A prosthetic hand plugs into a wrist housing by a 16.9 mm steel stem, and this part closes the housing's top. Heights are from the seat in the housing. Around the seat is a recess 46 mm across and 1.7 deep, in a head 52 mm across. Four M3 screws come up on a 36 mm circle and end 3.7 mm above the seat.

Directly underneath slides a latch, 24 mm wide, that holds the stem. The four screws pass beside it, at 60, 120, 240 and 300° from its line of travel. When the hand is pulled, the latch bears up on this part with 104 N. The stem's 22 mm flange must rest 8.7 mm above the seat. With 8 kg on the level hand, the stem also leans on this part with 4.8 N m. The stem has a groove 5.1 mm wide that mustn't snag on the way in. An O-ring, 17 × 2 mm, has to wipe soil off the stem and drag on it a little. We build 50 a year, for farm work.

The stem slides in and leans on this part, so it is acetal, turned, with the pilot, bore and ring groove cut in one chucking to keep them in line.

The bore is 17 mm and spans about 8 mm, with the ring's groove in its middle. That is longer than the stem's 5.1 mm groove, so part of the bore always guides the stem as the hand goes in. Both mouths are bevelled 0.3 mm. The O-ring's groove is 20.4 mm across, which leaves 1.75 mm for the 2 mm cord on the stem: a squeeze of 12%, enough to wipe and drag.

A 45.96 mm pilot centres the cap in the 46 mm recess. The rim stands 0.1 mm clear of the head, so the cap seats on its inner face and not on its rim.

The latch's 104 N averages 26 N over the four screws. They go into brass inserts from below, in holes 5.5 mm deep, so 3.2 mm of closed top keeps mud off them. The outer edge is rounded 2 mm.

The part in OpenSCAD (millimetres):

```openscad
// Wrist cap. The seat is at z = 34.3, and the latch slides along x.

$fn = 96;
eps = 0.01;

INSERT_D = 4;
INSERT_SHORT = 4;
INSERT_SPARE = 1.5;
LEAD_IN = 0.4;
HEAD_D = 52;
HEAD_TOP = 36;
WRIST_TOP = 43;
CAP_EDGE_R = 2;
SEAM = 0.1;
CAP_PILOT_D = 46;
CAP_SEAT = 34.3;
PILOT_PLAY = 0.04;
CAP_SCREW_PCD = 36;
CAP_SCREW_ANGLES = [60, 120, 240, 300];
BORE_D = 17;  // the stem runs in the acetal itself, over about 8 mm with the ring's groove included
BORE_LEAD = 0.3;
RAMP_ANGLE = 41;  // of the stem's nose and the bore's upper mouth, from the axis; they are wiped with PTFE grease. The lower mouth is at 45 degrees
RAMP_RUN = 1 / tan(RAMP_ANGLE);
WIPER_Z = 38;
WIPER_GROOVE_D = 20.4;
WIPER_GROOVE_WIDE = 2.7;

head = HEAD_D / 2;
pilot = (CAP_PILOT_D - PILOT_PLAY) / 2;
bore = BORE_D / 2;
under = HEAD_TOP + SEAM;

// Points of an arc from angle 0 to 90
function quarter_arc(x, y, r, steps = $fn / 4) =
    [for (i = [0 : steps]) [x + r * cos(90 * i / steps), y + r * sin(90 * i / steps)]];

module section() {
    polygon(concat(
        [
            [bore + BORE_LEAD, CAP_SEAT],
            [pilot - LEAD_IN, CAP_SEAT],
            [pilot, CAP_SEAT + LEAD_IN],
            [pilot, under],
            [head - LEAD_IN, under],
            [head, under + LEAD_IN]
        ],
        quarter_arc(head - CAP_EDGE_R, WRIST_TOP - CAP_EDGE_R, CAP_EDGE_R),
        [
            [bore + BORE_LEAD, WRIST_TOP],
            [bore, WRIST_TOP - BORE_LEAD * RAMP_RUN],
            [bore, CAP_SEAT + BORE_LEAD]
        ]
    ));
}

module cap() {
    difference() {
        rotate_extrude() section();

        // Wiper groove
        translate([0, 0, WIPER_Z])
            cylinder(d = WIPER_GROOVE_D, h = WIPER_GROOVE_WIDE, center = true);

        // Insert holes, up from the seat
        for (angle = CAP_SCREW_ANGLES)
            rotate([0, 0, angle])
                translate([CAP_SCREW_PCD / 2, 0, CAP_SEAT - eps])
                    cylinder(d = INSERT_D, h = INSERT_SHORT + INSERT_SPARE + eps);
    }
}

cap();
```
